- Carries a lifting handle and a tether anchor on top of an underwater vehicle, and leads their pull into four plastic ring frames.
- Datum: x from the centre plane, y aft from the middle, z = 0 on the frames' tops.
- Frames: 12 mm thick, at y ±75 and ±184, each with M5 barrel nuts at x ±41.
- Handle: its base stands on the part, with M4 threads at x 0, y ±76 and ±98, reached from below. At y ±60 two 10 mm screw heads travel up and down through the part.
- Anchor: two feet, 5 mm thick, with M4 screws from above at x ±17, y 147 and 185.
- Loads: 300 N upward, at the handle or at y 166.
- Below: the hull's top at z −9. Above: the handle's seat at z 8, and round the handle the fairing's underside at z 8.5, so the M5 screws' heads must lie flush.
- Sea water; made 50 times a year.

The part is flat with many openings, so it is laser cut from 6061 plate; countersinks and threads follow in a jig, then hard anodising.

A strip 48 mm wide runs the length, with arms to x ±51 at each frame for the M5 screws. Lengthwise, the worst bending comes from the tether, between the frames at y 75 and 184: 300 × 91 × 18/109 = 4.5 N m. On 40 mm of net width that is about 11 MPa. Crosswise, a lift is worse: it pulls at x 0 with 150 N at each middle frame, whose screws stand 41 mm to each side, so 75 × 41 = 3.1 N m. On a band as wide as an arm, 20 mm less a 4.5 mm hole, that is about 19 MPa, still little for 6061. So strength doesn't set the thickness of 8 mm. The handle's seat does, and it gives the anchor's M4 screws 7 mm of thread and leaves about 5 mm under the M5 countersinks.

The handle's screws are countersunk from below, near the frames at y ±75, so a lift hardly bends the plate lengthwise. Holes of 12 mm pass the moving heads. Two long windows take out metal that carries little.

CAD program (CadQuery, mm):

```python
"""Spine."""

import cadquery as cq

MAIN_Y, END_Y = 75, 184  # middles of the ring frames
SPINE_W, SPINE_T, SPINE_SCREW_X, SPINE_WINDOWS = 48, 8, 41, [(0, 96), (-142, 62)]  # middle and length
GUIDE_Y = 60
HANDLE_SCREW_Y = (76, 98)
GUIDE_HEAD = (10, 4.5)
ANCHOR_Y = 166
LUG_SCREW = (11, 19)
THIMBLE_W = 12
CLEAR = {2: 2.4, 2.5: 2.8, 3: 3.4, 4: 4.5, 5: 5.5, 6: 6.6}

FRAMES = [(0, y) for y in (-END_Y, -MAIN_Y, MAIN_Y, END_Y)]
SPINE_SCREWS = [(s * SPINE_SCREW_X, y) for s in (1, -1) for _, y in FRAMES]
HANDLE_SCREWS, GUIDES = [(0, s * y) for y in HANDLE_SCREW_Y for s in (1, -1)], [(0, GUIDE_Y), (0, -GUIDE_Y)]


def spine_outline():
    """Carries the pull of handle and tether into all four frames."""
    wide = SPINE_SCREW_X + 10
    arms = cq.Workplane("XY").pushPoints(FRAMES).rect(2 * wide, 20).extrude(SPINE_T)
    body = (
        cq.Workplane("XY")
        .rect(SPINE_W, 2 * (END_Y + 10))
        .extrude(SPINE_T)
        .union(arms)
        .edges("|Z").edges("not(<X or >X)").fillet(6)
        .edges("|Z").edges("<X or >X").fillet(4)
    )
    body = body.faces(">Z").workplane(origin=(0, 0, 0)).pushPoints(GUIDES).hole(GUIDE_HEAD[0] + 2)
    for y, length in SPINE_WINDOWS:
        body = (
            body.faces(">Z").workplane(origin=(0, 0, 0))
            .center(0, y)
            .slot2D(length, SPINE_W - 20, 90)
            .cutThruAll()
        )
    return body


result = (
    spine_outline()
    # Clearance holes for ISO 10642 screws.
    .faces(">Z").workplane(origin=(0, 0, 0))
    .pushPoints(SPINE_SCREWS)
    .cskHole(CLEAR[5], 2 * 1.12 * 5, 90)
    .faces("<Z").workplane(origin=(0, 0, 0))
    .pushPoints(HANDLE_SCREWS)
    .cskHole(CLEAR[4], 2 * 1.12 * 4, 90)
    .faces(">Z").workplane(origin=(0, 0, 0))
    .center(0, ANCHOR_Y)
    .rarray(THIMBLE_W + 2 * LUG_SCREW[0], 2 * LUG_SCREW[1], 2, 2)
    .hole(4)
)
```
